We need the pinion for the motor that drives each wheel of a robot vacuum: 100,000 a year. Measure from the motor's mounting face. The shaft is 2 mm, raised to 2.018 by a knurl from 2 mm out to its end at 8 mm. The motor's boss is 6.4 mm across and 1.6 high. It sits in a 6.5 mm hole in the gear case's floor, which lies on the mounting face and is 1.8 mm thick. Two screw heads, 5.6 across, stand up to 4.2 mm high, 8.5 mm from the axis.

The pinion drives a plastic wheel at 4:1. That wheel has 48 teeth, module 0.6, 20°, profile shift −0.45 and tip diameter 29.5. Its axis is 18 mm away, and its teeth lie from 2.5 to 5.5 mm. The motor runs at 6,000 rpm with 5 mN m, and about 16 mN m at stall. The gear case is closed and greased. The pinion must never slip on the shaft.

A ratio of 4:1 against 48 teeth means 12 teeth of module 0.6. So few would be undercut below a shift of (17 − 12)/17 = 0.29, so I use +0.35. With the wheel's −0.45 that leaves 0.06 mm for the plastic wheel to swell.

It must never slip on a thin shaft, so it is brass, which keeps its press fit without creeping: turned, reamed and hobbed from bar. At stall a tooth carries 16/3.6 = 4.4 N, which is little. Grip on the shaft sets the length instead. At 5.8 mm, nearly twice the wheel's face, the pinion sits flush with the shaft's end, stays on the knurl throughout and clears the case's floor by 0.4 and the motor's boss by 0.6.

The bore is 2 mm H7, so the knurl bites by about 0.01 to 0.02 mm. A 0.3 mm chamfer at one end starts it on the shaft. The tip diameter of 8.8 passes between the screw heads.

The model, in build123d:

```python
"""Wheel pinion. z = 0 is at the shaft's end, 8 mm from the motor's mounting face, and z runs toward the motor; the chamfered end faces the motor."""

import math
from build123d import *

DRAFT = 1  # degrees
ARM_STAGES = [(0.6, 12, 48), (0.6, 13, 52), (0.8, 12, 46)]
SHIFT = 0.35
LEAD_IN = 0.3
PINION_BORE = 2  # reamed H7


def polar(r, angle, centre=(0, 0)):
    return centre[0] + r * math.cos(math.radians(angle)), centre[1] + r * math.sin(math.radians(angle))


def facing_up(face):
    return face if face.normal_at().Z > 0 else -face


def outline(*corners):
    """A closed sketch through corners (x, y) or (x, y, fillet radius); ("arc", x, y) bows the next side through that point."""
    ring, edges = [*corners, corners[0]], []
    for k, here in enumerate(corners):
        if here[0] != "arc" and ring[k + 1][0] == "arc":
            edges.append(Edge.make_three_point_arc(here[:2], ring[k + 1][1:], ring[k + 2][:2]))
        elif here[0] != "arc":
            edges.append(Edge.make_line(here[:2], ring[k + 1][:2]))
    face = Face(Wire(edges))
    for x, y, radius in (c for c in corners if len(c) == 3 and c[0] != "arc" and c[2]):
        face = face.fillet_2d(radius, [face.vertices().sort_by_distance((x, y, 0))[0]])
    return facing_up(face)


def disc(d, at=(0, 0)):
    with BuildSketch(mode=Mode.PRIVATE) as sketch:
        with Locations(at):
            Circle(d / 2)
    return sketch.face()


def drafted(face, z0, z1, draft=DRAFT, on=Plane.XY):
    """The face extruded from z0 to z1, narrowing on its way."""
    way = Vector(0, 0, abs(z1 - z0))
    solid = Solid.extrude_taper(face, way, draft) if draft else Solid.extrude(face, way)
    return (solid if (solid.center().Z > 0) == (z1 > z0) else solid.mirror(Plane.XY)).moved(on.location * Pos(0, 0, z0))


def pad(face, z0, z1, draft=DRAFT, on=Plane.XY):
    add(drafted(face, z0, z1, draft, on))


def pocket(face, z0, z1, draft=DRAFT, on=Plane.XY):
    add(drafted(face, z0, z1, draft, on), mode=Mode.SUBTRACT)


def bore(d, z0, z1, at=(0, 0), draft=0):
    pocket(disc(d, at), z0, z1, draft)


def spur(module, teeth, shift, turn=0):
    """Involute teeth of 20 degrees, one of them at the angle turn; each is 0.07 modules thin."""
    pitch_r = module * teeth / 2
    base, tip, root = pitch_r * math.cos(math.radians(20)), pitch_r + module * (1 + shift), pitch_r - module * (1.25 - shift)
    involute = lambda r: math.tan(math.acos(base / r)) - math.acos(base / r)
    half = lambda r: math.degrees((math.pi / 2 + 2 * shift * math.tan(math.radians(20)) - 0.07) / teeth + involute(pitch_r) - involute(max(r, base)))
    low = max(base, root)
    middle = low + 0.4 * (tip - low)
    corners = []
    for k in range(teeth):
        flank = lambda r, side: polar(r, turn + 360 * k / teeth + side * half(r))
        foot = [root] * (low - root > 0.05)
        corners += [*(flank(r, -1) for r in foot), flank(low, -1), ("arc", *flank(middle, -1)), flank(tip, -1)]
        corners += [flank(tip, 1), ("arc", *flank(middle, 1)), flank(low, 1), *(flank(r, 1) for r in foot)]
    return outline(*corners)


def pinion_of(stage, toward):
    return spur(stage[0], stage[1], SHIFT, toward)


WHEEL_PINION_L = 5.8
stage = ARM_STAGES[0]
length = WHEEL_PINION_L

with BuildPart() as pinion:
    pad(pinion_of(stage, 0), 0, length, 0)
    bore(PINION_BORE, 0, length)
    pocket(disc(PINION_BORE + 2 * LEAD_IN), length, length - LEAD_IN, 45)

result = pinion.part
```
